Keep a headless 35 mm pin from sliding or turning in its link bar: that is this part's whole job.

Datum: the pin's axis and the bar's outer face, x along the bar. The pin stands out of the bar and has a slot from the face outward, 6.5 mm wide, with a flat floor 10.5 mm from the axis, facing +x. The bar is 48 mm wide and has two M10 threads at (35, ±12.5). Its screws have low heads and lock washers of 16.6 mm, 8 mm high together.

The bar swings through a window whose side is 21 mm from its face. Leave at least 5 mm there.

Greased friction can turn the pin with about 340 Nm, of which the bar bores hold back some 200. It sits among dirt and vibration, and comes off when the pin is changed. 250 a year.

A plain rectangle can lock both movements, because the slot's floor is flat. The plate is laser-cut from 6 mm S355 and blackened. It measures 36 x 46 mm with R4 corners.

Its edge lies 0.5 mm off the slot's floor and reaches 6.5 mm into the pin. If the pin tries to turn, the flat meets this edge about 13.5 mm off centre. The remaining 140 Nm gives some 10 kN, nearly all on one screw. In its hole that is 10,000 / (10 x 6) = 170 MPa, which S355 carries.

At 6 mm it has 0.5 mm of play in the slot, so the screws clamp it to the bar and do not bend it against the pin. With heads and washers the stack is 14 mm, and 7 mm remain to the window.

At 46 mm it stays within the bar's width, where nothing can catch it. The 11 mm holes allow for the threads' positions.

CAD program (CadQuery, mm):

```python
"""Locking plate. The pin's axis is z and x runs along the bar; z = 0 is the bar's outer face, and the plate lies outward from it, towards -z."""

import cadquery as cq

PIN_D = 35
KEEPER_L, KEEPER_W, KEEPER_T, KEEPER_R, KEEPER_PLAY = 36, 46, 6, 4, 0.5  # the locking plate
KEEPER_SLOT_X = PIN_D / 2 - 7
KEEPER_SCREWS = [(35, -12.5), (35, 12.5)]
CLEAR = {6: 6.6, 8: 9, 10: 11, 12: 13.5, 20: 22}

result = (
    cq.Workplane("XY")
    .center(KEEPER_SLOT_X + KEEPER_PLAY + KEEPER_L / 2, 0)
    .rect(KEEPER_L, KEEPER_W)
    .extrude(-KEEPER_T)
    .edges("|Z")
    .fillet(KEEPER_R)
    .cut(cq.Workplane("XY").pushPoints(KEEPER_SCREWS).circle(CLEAR[10] / 2).extrude(-KEEPER_T))
)
```
